The back of a flooded, ray-shaped underwater vehicle needs a smooth cover, 30 a year, that stands deck handling and sunlight and has sea water on both sides. With x from the centre plane, y aft and z up from the skids, the skin passes z = 299 at the middle, 280 at x = ±123 and 254 at x = ±181 (all at y = 170); 10 mm ribs stand under it at y = 50 and 206, and the end panels, whose outlines cross the centre line at y = −103 and 758, put lips under its ends. It must clear a hatch of 186 × 430 mm with 42 mm corners centred on y = 230, a 128 mm thruster spigot on an axis through (0, 664, 272) leaning 7° aft, an M20 switch at (−160, 380), and two thruster rims on the side panels, which reach in to x = ±150 near y = 128.

With water on both sides the cover carries no pressure, so 3 mm sheet is enough. ASA stands sunlight, and thermoforming needs only a simple mould for 30 a year.

The side edges are set by the thruster rims. Between y = 40 and 268 they step in to x = ±122, about 28 mm clear of the rims, so no seam runs under a rim. Behind that they widen to ±213. Beside the hatch this leaves a strip 122 − 93.6 = 28 mm wide, which still lands on both ribs.

The ends stop 9 mm behind the outlines of the end panels and rest on their lips. Hatch and spigot openings have 0.6 mm of room all round; the switch hole is 20.5 mm. All edges and openings are cut straight down, so one trimming set-up does them.

The part in CadQuery (millimetres):

```python
"""Upper shell."""

import math
import cadquery as cq
from cadquery import Vector

SKIN = 3
FIT = 0.6  # room round what passes through a panel
SECTION = [(0, 291, 1, 0), (62, 287, 1, 0), (123, 274, 0.9, 0), (182, 250, 0.6, 0), (237, 218, 0.3, 0), (287, 179, 0.2, 0), (328, 135, 0.1, 0),
           (356, 96, 0, 0), (370, 66, 0, 0), (372, 42, 0, 0), (361, 20, 0, 0), (341, 7, 0, 0), (315, 4, 0, 0), (289, 8, 0, 0), (265, 23, 0, 8),
           (239, 47, 0, 38), (205, 80, 0, 72), (164, 108, 0, 90), (115, 131, 0, 76), (60, 146, 0, 60), (0, 152, 0, 54)]
CAMBER, CAMBER_Y, CAMBER_R = 9, 170, 3750  # the back is an arc along the hull
RISE_FROM, RISE_TO = 370, 620  # the belly sweeps up into the tail
STATIONS = range(-130, 821, 50)
BOW = (-103, 1, ((260, 41), (0, 52), (210, -41), (0, 70)))
STERN = (758, -1, ((0, 12), (105, 65), (0, 305), (110, -65), (0, 80)))
PANEL_BACK = 9
SEAM = [(176, -22), (122, 40), (122, 268), (213, 358), (213, 500)]  # between upper shell and flank
HATCH_Y = 230
HATCH_W = 186
HATCH_L = 430
HATCH_R = 42
TAIL = (0, 664, 272)
TAIL_TILT = 7
RIM_SPIGOT = 128
PANEL_HOLE = 20.5
SWITCH_SPOT = (-160, 380)
HEIGHT = 350


def smooth(ring, times):
    """A closed control polygon refined toward its cubic B-spline."""
    for _ in range(times):
        trios = zip(ring[-1:] + ring[:-1], ring, ring[1:] + ring[:1])
        ring = [p for a, b, c in trios for p in (tuple((u + 6 * v + w) / 8 for u, v, w in zip(a, b, c)), tuple((v + w) / 2 for v, w in zip(b, c)))]
    return ring


RING = smooth(SECTION + [(-x, *rest) for x, *rest in SECTION[-2:0:-1]], 2)
HALF = len(RING) // 2
TIP = max(range(HALF), key=lambda k: RING[k][0])


def hull_at(k, y, inset=0.0):
    """Point k of the section at y, inset from the outer skin, and the way out of the hull there."""
    t = min(max((y - RISE_FROM) / (RISE_TO - RISE_FROM), 0), 1)
    camber, rise = CAMBER - (y - CAMBER_Y) ** 2 / (2 * CAMBER_R), t * t * (3 - 2 * t)
    a, b, c = (Vector(x, y, z + up * camber + lift * rise) for x, z, up, lift in (RING[(k + i) % len(RING)] for i in (-1, 0, 1)))
    way = ((c - b).normalized() + (b - a).normalized()).normalized()
    out, (*_, up, lift) = Vector(-way.z, 0, way.x), RING[k % len(RING)]
    slope = out.z * (lift * 6 * t * (1 - t) / (RISE_TO - RISE_FROM) - up * (y - CAMBER_Y) / CAMBER_R)
    return b - out * (inset * math.hypot(1, slope)), out


def skin_at(x, y, inset=0.0):
    """The point of the back at x and y, and the way out of the hull there."""
    run = [hull_at(k, y, inset) for k in range(TIP)]
    i = min(max(sum(p.x <= abs(x) for p, _ in run), 1), len(run) - 1)
    (p, m), (q, n) = run[i - 1], run[i]
    t = (abs(x) - p.x) / (q.x - p.x)
    point, out, side = p + (q - p) * t, (m + (n - m) * t).normalized(), math.copysign(1, x)
    return Vector(x, y, point.z), Vector(out.x * side, 0, out.z)


def curve(points):
    return cq.Edge.makeSpline(points, parameters=list(range(len(points))))


def band(first, last):
    """A strip of the skin along the hull, between two points of the section."""
    wires = []
    for y in STATIONS:
        a, b = ([hull_at(k, y, inset)[0] for k in range(first, last + 1, 2)] for inset in (0, SKIN))
        wires.append(cq.Wire.assembleEdges([curve(a), cq.Edge.makeLine(a[-1], b[-1]), curve(b[::-1]), cq.Edge.makeLine(b[0], a[0])]))
    return cq.Solid.makeLoft(wires)


def plan(lines, depth, steps=2):
    """Each arc or line of half a plan, at a depth inside it, as points (x, y)."""
    start, inward, legs = lines
    x, y, heading, out = 0, 0, 0, []
    for radius, amount in legs:
        turn, leg = math.radians(amount) if radius else 0, []
        for i in range(steps + 1):
            h = heading + turn * i / steps
            if radius:
                r = math.copysign(radius, turn)
                u, v = x + r * (math.sin(h) - math.sin(heading)), y - r * (math.cos(h) - math.cos(heading))
            else:
                u, v = x + amount * i / steps * math.cos(h), y + amount * i / steps * math.sin(h)
            leg.append((u - depth * math.sin(h), start + inward * (v + depth * math.cos(h))))
        x, y, heading = u, v, h
        out.append(leg)
    return out


def behind(lines, depth):
    """The upright prism of all that lies deeper in the hull than a plan."""
    legs = plan(lines, depth)
    left = [[(-x, y) for x, y in leg[::-1]] for leg in legs[:0:-1]]
    legs = left + [[left[-1][-1], legs[0][0], legs[0][-1]]] + legs[1:]
    far = lines[0] + lines[1] * 1000
    outline = cq.Workplane("XY", origin=(0, 0, -50)).moveTo(*legs[0][0])
    for a, b, c in legs:
        if (Vector(a) + Vector(c) - Vector(b) * 2).Length < 1e-6:
            outline = outline.lineTo(*c)
        else:
            outline = outline.threePointArc(b, c)
    return outline.lineTo(legs[-1][-1][0], far).lineTo(legs[0][0][0], far).close().extrude(450)


def piercing(place, radius):
    """The upright cutter for the hole that a slanted tube needs in the back."""
    axis, points = place.zDir, []
    for k in range(24):
        angle = math.radians(360 * k / 24)
        start, hits = place.toWorldCoords((radius * math.cos(angle), radius * math.sin(angle), 0)), []
        for inset in (0, SKIN):
            p = start
            for _ in range(8):
                skin, out = skin_at(p.x, p.y, inset)
                p = p + axis * ((skin - p).dot(out) / axis.dot(out))
            hits.append(p)
        outward = start - place.origin
        far = max(hits, key=lambda p: p.x * outward.x + p.y * outward.y)
        points.append(Vector(far.x, far.y, 0))
    wire = cq.Wire.assembleEdges([cq.Edge.makeSpline(points, periodic=True)])
    return cq.Solid.extrudeLinear(wire, [], Vector(0, 0, HEIGHT))


def skin_spot(x, y):
    point, out = skin_at(x, y)
    slope = (skin_at(x, y + 1)[0].z - point.z) * -out.z
    return cq.Plane(origin=point, normal=out + Vector(0, slope, 0))


tilt = math.radians(TAIL_TILT)
TAIL_AT = cq.Plane(origin=TAIL, xDir=(0, math.cos(tilt), -math.sin(tilt)), normal=(0, math.sin(tilt), math.cos(tilt)))
SWITCH_AT = skin_spot(*SWITCH_SPOT)

side = [(SEAM[0][0], -150), *SEAM, (SEAM[-1][0], 800)]
outline = (
    cq.Workplane("XY")
    .polyline(side + [(-x, y) for x, y in side[::-1]])
    .close()
    .extrude(HEIGHT)
    .edges("|Z")
    .filter(lambda e: abs(abs(e.Center().x) - SEAM[1][0]) < 0.01)
    .fillet(6)
)
hatch = (
    cq.Workplane("XY", origin=(0, HATCH_Y, 0))
    .rect(HATCH_W + 2 * FIT, HATCH_L + 2 * FIT)
    .extrude(HEIGHT)
    .edges("|Z")
    .fillet(HATCH_R + FIT)
)

shell = (
    cq.Workplane(obj=band(-20, 20))
    .intersect(behind(BOW, PANEL_BACK))
    .intersect(behind(STERN, PANEL_BACK))
    .intersect(outline)
    .cut(hatch)
    .cut(cq.Workplane(obj=piercing(TAIL_AT, RIM_SPIGOT / 2 + FIT)))
    .cut(cq.Workplane(obj=piercing(SWITCH_AT, PANEL_HOLE / 2)))
)

result = shell
```
